- Carries the right end of a combat robot's drum on the cheek beside it, and holds the motor inside that drum.
- Datum: the cheek's inner face, z towards the drum.
- Cheek: a fork 1.5 mm deep, open to the front, 18.2 between its jaws and Ø20.2 round the back. Three M2 screws on a 12 mm circle, one straight ahead of the axis, reach to z 3.2.
- Bearing: bore 15, from z 2.5 to 7.5; its inner ring is 17.9 outside.
- Motor: base Ø13 × 2.5, four M2 holes on a 9 mm circle, for M2x6 screws with small heads, Ø3 × 0.6; warm in use.
- Three 1.2 mm motor leads leave to the rear, 15° above level and midway between two of the motor's holes, with a plug already fitted.
- Load: up to 720 N across the bearing when a tooth bites at its right end.
- Quantity: five a year.

The bearing's 15 mm bore must go round a 13 mm motor base, which leaves a wall of about 0.9 mm. A printed journal that thin would not take the hits or the motor's warmth, so it is aluminium 6061. Journal and motor pocket are turned in one chucking, to run true to each other.

The flange is 20 mm across with 18 mm flats and fills the fork, which takes the load. At the root of the journal, 720 N × 2.5 mm on a 15 mm section is about 5 MPa before holes and slot. The 17 mm shoulder touches only the inner ring.

The pocket is 2.5 mm deep. Three motor screws come from behind, with heads sunk 0.9 mm so that the mount lies flat on the cheek. The fourth motor hole would fall 1.5 mm from a cheek screw and stays empty. A 4 mm slot, open at the rim, lets the leads be laid in with their plug on.

CAD program (CadQuery, mm):

```python
"""Motor mount. The face that lies on the cheek is z = 0; x points forward and y down. Hits go from the bearing through the journal and the flange into the fork."""

import math
import cadquery as cq

CHEEK_Y = 40.5
DRUM_Y = 39.5
DRUM_L = 77.5
SLIP_PLAY = 0.1
SHAFT_PLAY = 0.02
M2_D = 2
M2_PITCH = 0.4
M2_CLOSE = 2.2
BASE_D = 13
BASE_T = 2.5
BASE_PCD = 9
RIGHT_BEARING_BORE, RIGHT_BEARING_WIDTH = 15, 5  # 6802ZZ, static rating 1250 N
MOUNT_PCD = 12
MOUNT_D, MOUNT_FLATS, MOUNT_T, SHOULDER_D, MOUNT_EDGE = 20, 18, 1.5, 17, 0.3
MOUNT_THREAD_L, MOUNT_DRILL_L, BASE_SINK_D, BASE_SINK_L = 3.8, 4.4, 3.2, 0.9
LEAD_ANGLE = 165
LEAD_SLOT_R = 6.5
LEAD_SLOT_W = 4
JOURNAL_FROM = CHEEK_Y + DRUM_Y - DRUM_L
MOUNT_L = JOURNAL_FROM + RIGHT_BEARING_WIDTH
MOTOR_SEAT = MOUNT_L - BASE_T
BASE_ANGLES = [45 + 90 * k - LEAD_ANGLE for k in range(4)]  # the first lies too near a screw of the cheek, and stays empty
TURNED_EDGE = 0.2


def polar(radius, angle, x=0, y=0):
    return x + radius * math.cos(math.radians(angle)), y + radius * math.sin(math.radians(angle))


def flange_outline():
    """The motor mount's flange, its flats toward y."""
    return cq.Sketch().circle(MOUNT_D / 2).rect(2 * MOUNT_D, MOUNT_FLATS, mode="i")


mount = (
    cq.Workplane("XY")
    .placeSketch(flange_outline())
    .extrude(MOUNT_T)
    .union(cq.Workplane("XY").circle(SHOULDER_D / 2).extrude(JOURNAL_FROM))
    .union(cq.Workplane("XY").circle((RIGHT_BEARING_BORE - SHAFT_PLAY) / 2).extrude(MOUNT_L))
    .faces(">Z")
    .edges()
    .chamfer(MOUNT_EDGE)
)
mount = (
    mount.copyWorkplane(cq.Workplane("XY", origin=(0, 0, MOUNT_L)))
    .circle((BASE_D + SLIP_PLAY) / 2)
    .cutBlind(-BASE_T)
    .faces(">Z")
    .edges(cq.selectors.RadiusNthSelector(0))
    .chamfer(TURNED_EDGE)
)

# Three tapped holes for the cheek's screws, and three sunk ones for the motor's
base_screws = [polar(BASE_PCD / 2, angle) for angle in BASE_ANGLES[1:]]
mount = (
    mount.copyWorkplane(cq.Workplane("XY"))
    .polarArray(MOUNT_PCD / 2, 0, 360, 3)
    .circle(M2_D / 2)
    .cutBlind(MOUNT_THREAD_L)
    .polarArray(MOUNT_PCD / 2, 0, 360, 3)
    .circle((M2_D - M2_PITCH) / 2)
    .cutBlind(MOUNT_DRILL_L)
    .pushPoints(base_screws)
    .circle(M2_CLOSE / 2)
    .cutBlind(MOTOR_SEAT)
    .pushPoints(base_screws)
    .circle(BASE_SINK_D / 2)
    .cutBlind(BASE_SINK_L)
)

# The leads are laid into an open slot, so their plug stays on
lead_slot = (
    cq.Workplane("XY")
    .pushPoints([polar(MOUNT_D / 2, -LEAD_ANGLE)])
    .slot2D(2 * (MOUNT_D / 2 - LEAD_SLOT_R) + LEAD_SLOT_W, LEAD_SLOT_W, -LEAD_ANGLE)
    .extrude(MOUNT_L)
)

result = mount.cut(lead_slot)
```
